- Inside a robot's hollow arm, this part holds the cable harness against the wall, so that its moving loop doesn't drag on the rest.
- The harness lies in a slit rubber insert, 28.9 mm across and 14 mm long, which must be squeezed by 1 to 2 mm.
- Datum: a flat on the wall, 18 mm wide along the harness. Two M6 screws come through it from outside, 68 mm apart and centred on the harness. Drawn tight, they reach 10 mm past the wall.
- The part goes in first and hangs loose while the insert is pushed in along the harness.
- Room: 36 mm from the wall and 95 mm across.
- The loop pulls with up to 50 N; the arm swings constantly.
- Two per robot, 600 a year.

I make a saddle, milled from aluminium bar. Its U-shaped slot is 28.5 mm wide and 27.5 mm deep, so drawing it to the wall squeezes the 28.9 mm insert by 1.4 mm. The slot's end is a half circle and its mouth is rounded, so it presses the rubber evenly and doesn't cut it.

The saddle is 14 mm long, the same as the insert, and stays within the 18 mm flat. Each ear is 14 mm thick with an M6 thread right through. The screws engage over 10 mm when tight, and no loose nut has to be held inside the arm.

Over the slot 7.5 mm of metal remains, which brings the height to 35 mm, just inside the room. The ears end 8 mm beyond the screws, for a width of 84 mm. The hump narrows away from the wall to save weight. The arm is open at both ends, where the harness enters and leaves, but in a dry workshop aluminium's own oxide skin protects it, so it needs no coating.

The model, in CadQuery:

```python
"""Conduit clamp."""

import cadquery as cq

INSERT_SEAT = 28.5
CLAMP_SIZE, CLAMP_SPAN, CLAMP_SLOT = (84, 35, 14), 68, INSERT_SEAT - 1  # a saddle that presses the harness, in a rubber insert, to the wall
CLAMP_SCREW, CLAMP_FLANGE = 6, 14

# corners (x, y, radius)
CLAMP_OUTLINE = [(-CLAMP_SIZE[0] / 2, 0, 2), (-CLAMP_SIZE[0] / 2, -CLAMP_FLANGE, 3), (-26, -CLAMP_FLANGE, 6), (-12, -CLAMP_SIZE[1], 14),
                 (12, -CLAMP_SIZE[1], 14), (26, -CLAMP_FLANGE, 6), (CLAMP_SIZE[0] / 2, -CLAMP_FLANGE, 3), (CLAMP_SIZE[0] / 2, 0, 2)]
SLOT_LIPS = [(INSERT_SEAT / 2, 0, 1), (-INSERT_SEAT / 2, 0, 1)]

# The saddle, with a round-bottomed slot for the insert
clamp = (
    cq.Workplane("XY")
    .polyline([(x, y) for x, y, _ in CLAMP_OUTLINE])
    .lineTo(INSERT_SEAT / 2, 0)
    .lineTo(INSERT_SEAT / 2, INSERT_SEAT / 2 - CLAMP_SLOT)
    .threePointArc((0, -CLAMP_SLOT), (-INSERT_SEAT / 2, INSERT_SEAT / 2 - CLAMP_SLOT))
    .lineTo(-INSERT_SEAT / 2, 0)
    .close()
    .extrude(CLAMP_SIZE[2])
)

for x, y, radius in CLAMP_OUTLINE + SLOT_LIPS:
    corner = cq.selectors.NearestToPointSelector((x, y, CLAMP_SIZE[2] / 2))
    clamp = clamp.edges("|Z").edges(corner).fillet(radius)

# Tapped holes, drawn at the major diameter
threads = (
    cq.Workplane("XZ", origin=(0, 0, CLAMP_SIZE[2] / 2))
    .pushPoints([(-CLAMP_SPAN / 2, 0), (CLAMP_SPAN / 2, 0)])
    .circle(CLAMP_SCREW / 2)
    .extrude(CLAMP_FLANGE)
)

result = clamp.cut(threads)
```
